- The white of a small robot's left eye. It must block the lamps behind it, so that only the clear ring round it glows.
- Datum: middle of the eye, seen square to the face. Sizes in mm.
- Seat: an elliptical well 17.6 wide and 26.8 high in a polycarbonate ring. Its floor is part of a sphere of radius 41.0 about the head's centre, and its rim stands to radius 42.7. Seen square to the face, the head's centre is 21.3 from the datum toward the nose, and 2.2 lower.
- Pupil: a separate ellipse 12.8 x 17.6, glued to the same floor. Its middle is 2.6 lower and 0.2 nearer the nose.
- It is put in from the front and carries no load beyond the touch of a finger.
- One per robot, 2,000 a year.

This is a mask, so the plastic has to be opaque. It is moulded in white polycarbonate, the same plastic as the ring under it, so one adhesive suits both.

The outline is 17.2 x 26.4 mm, which leaves 0.2 mm all round in the well. The back lies at radius 41.08 mm, with a 0.08 mm film of glue under it, and the front at 42.7, level with the ring's rim. That makes it 1.62 mm thick. An ordinary white of that thickness still glows in front of a lamp, so the order must name a light-blocking grade, heavily filled with titanium dioxide.

The pupil's hole is 0.15 mm larger than the pupil all round and goes right through. The pupil thus sits on the same floor, and the hole sets its place. Below the pupil 1.65 mm of white remains, and above it nearly 7 mm, which makes the eye look slightly down.

The 0.15 mm gap round the pupil reaches down to the clear, lit floor. Left empty, it would show a thin line of light round the pupil, where nothing may glow. The pupil is therefore bedded in black two-part epoxy, once the white is in place. The epoxy is spread on the floor of the hole, and the pupil presses it up into the gap all round. About 30 mm³ fills both the gap and the film under the pupil; what comes out at the front is wiped off before it sets.

The part in FreeCAD (millimetres):

```python
"""Eye white left. The origin is the head's centre, and the middle of the eye is at EYE; x points to the robot's left, y up and z out of the face."""

import FreeCAD as App
import Part
from FreeCAD import Vector

WALL = 1.5
HEAD_R = 42.5
EYE = (21.3, 2.2)
EYE_WHITE = (8.6, 13.2)
PUPIL = (6.4, 8.8)
PUPIL_DROP = 2.6
GLUE = 0.08  # film under the glued trim


def ball(r):
    """Its poles and seam lie clear of the eye."""
    return Part.makeSphere(r, Vector(0, 0, 0), Vector(0, 1, 0))


def oval(size, at, z0=10, z1=50, grow=0.0):
    """An elliptic post."""
    centre = Vector(*at, z0)
    # the long axis lies along y
    rim = Part.Ellipse(
        centre + Vector(0, size[1] + grow, 0),
        centre - Vector(size[0] + grow, 0, 0),
        centre,
    )
    return Part.Face(Part.Wire(rim.toShape())).extrude(Vector(0, 0, z1 - z0))


def head_shell(inside, outside):
    return ball(outside).cut(ball(inside))


EYE_SEAT = HEAD_R - WALL
PUPIL_AT = (EYE[0] - 0.2, EYE[1] - PUPIL_DROP)


def make_eye_white_left():
    """An opaque mask that hides the lamps behind the ring."""
    white = head_shell(EYE_SEAT + GLUE, HEAD_R + 0.2).common(oval(EYE_WHITE, EYE))
    return white.cut(oval(PUPIL, PUPIL_AT, grow=0.15))  # black epoxy fills the gap round the pupil


result = make_eye_white_left()
Part.show(result)
```
